Each axle of a rail cart is fitted through a 126 mm round hole in the chassis wall, and this part then closes the hole and carries the axle's outer bearing. Measured from the hole's centre, the wall has M6 nuts at (±76, ±22) mm; the self-aligning flange bearing for the 20 mm shaft has its centre 15 mm outside its seat, a flange 60 mm high and two M10 bolts at (±45, 0) and must be adjustable by at least 2 mm either way along x, and the part must stay within 90 mm to either side and 72 mm below. It takes up to 1 kN in the plane of the wall, works in wet air, and is needed 400 times a year.

The bearing aligns itself, so a bent axle puts no moment on the plate. But the 1 kN acts 15 mm outside it, and half of that 15 N m bends the plate above the flange, half below: 7,500 / (110 x 2² / 6) = 102 MPa. Flat 2 mm S235, laser-cut and powder-coated, will do.

A 140 mm disc laps the hole by 7 mm all round. A 172 x 64 mm rounded rectangle, merged with the disc, reaches out to the four screws. This outline stays inside the room on every side.

Acting up or down, the 1 kN load shared by two M10 bolts presses on 10 x 2 mm of plate at each, which is 25 MPa. Along x the bolts sit in slots, and friction alone holds the bearing: at a coefficient of 0.15 each bolt must clamp with 500 / 0.15 = 3,300 N, which a tightened M10 exceeds several times.

The bolt holes are slots 16 mm long and 11 mm wide, so the bearing can shift 3 mm either way to set the axle. The 36 mm centre hole clears the shaft throughout that movement.

CAD program (CadQuery, mm):

```python
"""Bearing plate. Closes a hatch, and carries that axle's right bearing."""

import cadquery as cq

SHEET = 2
CLEAR = {4: 4.5, 5: 5.5, 6: 6.6, 8: 9, 10: 11}  # clearance holes, ISO 273
BEARING_BOLTS = 90
HATCH_D, HATCH_LAP, HATCH_SCREWS = 126, 7, [(y, z) for y in (-76, 76) for z in (-22, 22)]  # each axle goes in complete through the right side
SIDES = (-1, 1)


def bearing_seat(plate):
    """The axle's hole, and slots in which the bearing shifts along x to set the axle."""
    return (
        plate.faces(">Z").workplane(origin=(0, 0, 0))
        .hole(2 * 18)
        .faces(">Z").workplane(origin=(0, 0, 0))
        .pushPoints([(s * BEARING_BOLTS / 2, 0) for s in SIDES])
        .slot2D(16, CLEAR[10])
        .cutThruAll()
    )


length, width = [2 * half + 20 for half in HATCH_SCREWS[-1]]
plate = (
    cq.Workplane("XY")
    .box(length, width, SHEET, centered=(True, True, False))
    .edges("|Z").fillet(10)
    .union(cq.Workplane("XY").circle(HATCH_D / 2 + HATCH_LAP).extrude(SHEET))
    .faces(">Z").workplane(origin=(0, 0, 0))
    .pushPoints(HATCH_SCREWS)
    .hole(CLEAR[6])
)

result = bearing_seat(plate)
```
